A massage station's overhead frame sits on four legs. Each end of its two hollow sheet-steel hoods needs a bolting face where it meets a leg.

Positions run from the hood's inner lower edge (s, along the slanted seam) and from the inside of its side plate (x, along the couch).

- The hood is 96.9 mm deep along s; its side walls stand 152.8 mm apart.
- The leg has M10 threads at s = 18 and 77, x = 18 and 134.8. Screws come from inside the hood, under washers 25 mm across.
- Legs and hoods scatter by up to 2.5 mm each way.
- Cables pass through a leg opening 102 mm along x by 38 mm, centred at s = 45.5, x = 83.
- Load per seam: 700 N of weight, 250 N along the couch and 400 N m of bending in that direction.
- Indoor use; 80 a year.

The face must hold four screws, pass the cables and forgive welded parts that never meet exactly.

It is a flat plate, 93.5 × 152.8 × 9.53 mm, laser cut from S235 so that it welds straight to the hood's sheets. It fills the box from wall to wall, which lets every side feed load into the screws.

The bending is carried across 117 mm between screw rows: 400 / 0.117 = 3.4 kN, or 1.7 kN a screw. That is far below the preload of an M10, so the seam stays closed.

The holes are 15 mm, which gives an M10 screw 2.5 mm each way. With the screw fully to one side, the 25 mm washer still overlaps the hole's edge by more than 2 mm. The slot matches the leg's opening, 102 × 38 mm with round ends, so no corner meets the cables.

The model, in CadQuery:

```python
"""Hood flange: x runs along the seam, as s does; y runs along the couch from its middle, so the inside of the side plate lies at y = 1008.04."""

import cadquery as cq

THIN = 1.21
PLATE = 3.04
THICK = 9.53
ARCH_X, ARCH_WIDTH, COVER = 1005, 160, 3  # inner face, thickness along the couch, end cover
BAND_X = ARCH_X + PLATE
BAND_WIDTH = ARCH_WIDTH - PLATE - COVER
INSIDE = BAND_WIDTH - THIN  # from the plate to the web that closes legs and hoods to boxes
WEB_X = BAND_X + INSIDE
HOOD_FLANGE = (1.7, 95.2)
SEAM_BOLTS = [(s, x) for s in (18, 77) for x in (BAND_X + 18, WEB_X - 18)]
SEAM_WINDOW, SEAM_WINDOW_AT = (102, 38), (45.5, 1091)  # for the cables
SEAM_HOLE = 15

plate = (
    cq.Workplane("XY")
    .box(HOOD_FLANGE[1] - HOOD_FLANGE[0], INSIDE, THICK, centered=False)
    .translate((HOOD_FLANGE[0], BAND_X, 0))
)
plate = plate.pushPoints([SEAM_WINDOW_AT]).slot2D(*SEAM_WINDOW, angle=90).cutBlind(THICK)
plate = plate.pushPoints(SEAM_BOLTS).circle(SEAM_HOLE / 2).cutBlind(THICK)

result = plate
```
